This shaft joins a knob on top of a robotic mower to a cam in its sealed housing. Heights are measured from the face on which the cam turns.

- Below 0: a plastic bearing bore, 8.19 mm, 26.5 mm deep.
- 0 to 20: the cam's hub, with a D-shaped bore of 8.0 mm whose flat lies 2 mm from the axis. A detent pushes the cam up with as much as 30 N, and the shaft must hold it down.
- 78 to 92: the housing's lid, bore 8.14 mm. Hose water stands above it and must not pass. The lid can take the upward push.
- 106 to 123.5: the knob's blind bore, 7.0 mm, in ASA. The knob is pushed on last, from above.

An impatient owner turns the knob with 2 N m against the end stop. We need 50,000 a year.

The bores suit 5/16 inch bright bar, 7.938 mm, so the bearing surfaces need no turning. Stainless 303 cuts freely and withstands the water that reaches the upper end.

The shaft is 135 mm long and starts 12 mm down in the lower bearing. A milled flat, 2 mm from the axis, runs up to 20 mm and ends in a shoulder. The shoulder sits on the cam's hub and keeps the cam from rising. The push then leaves through an E-clip in a groove just under the lid, which bears against the lid's boss.

Inside the lid's bore a groove of 5.7 mm diameter takes a 5.5 x 1.5 O-ring. The gap there is 1.22 mm, so the ring is squeezed by nearly a fifth. This groove is the weakest round section: 2 N m gives 16 x 2,000 / (π x 5.7³) = 55 MPa, which is safe.

From 106 mm up the shaft steps down to a straight knurl, 7.08 mm, that bites into the knob. The step stops the knob at its height. Both ends are chamfered.

The part in CadQuery (millimetres):

```python
"""Dial shaft. The face on which the cam turns, the brief's height 0, lies at z = 158."""

import cadquery as cq

SHAFT_FOOT, SHAFT_TOP, CAM_HUB_TOP, KNOB_FOOT, GLAND_Z = 146, 281, 178, 264, 236
ROD_D = 7.938
ROD_CHAMFER = 0.6
CAM_FLAT = 2
KNURL_D = 7.08

SHAFT_GROOVES = [(GLAND_Z - 1.1, GLAND_Z - 0.15, 7), (GLAND_Z + 6, GLAND_Z + 8, 5.7)]  # for a DIN 6799 clip, size 7, and a 5.5 x 1.5 O-ring

shaft = (
    cq.Workplane("XY", origin=(0, 0, SHAFT_FOOT))
    .circle(ROD_D / 2)
    .extrude(KNOB_FOOT - SHAFT_FOOT)
    .union(
        cq.Workplane("XY", origin=(0, 0, KNOB_FOOT))
        .circle(KNURL_D / 2)
        .extrude(SHAFT_TOP - KNOB_FOOT)
    )  # the dial's seat has a straight knurl
    .faces("<Z or >Z")
    .edges()
    .chamfer(ROD_CHAMFER)
)

for z0, z1, d in SHAFT_GROOVES:
    shaft = shaft.cut(
        cq.Workplane("XY", origin=(0, 0, z0)).circle(10 / 2).circle(d / 2).extrude(z1 - z0)
    )

shaft = shaft.cut(
    cq.Workplane("XY", origin=(0, CAM_FLAT, SHAFT_FOOT - 1))
    .box(12, 6 - CAM_FLAT, CAM_HUB_TOP - SHAFT_FOOT + 1, centered=(True, False, False))
)

result = shaft
```
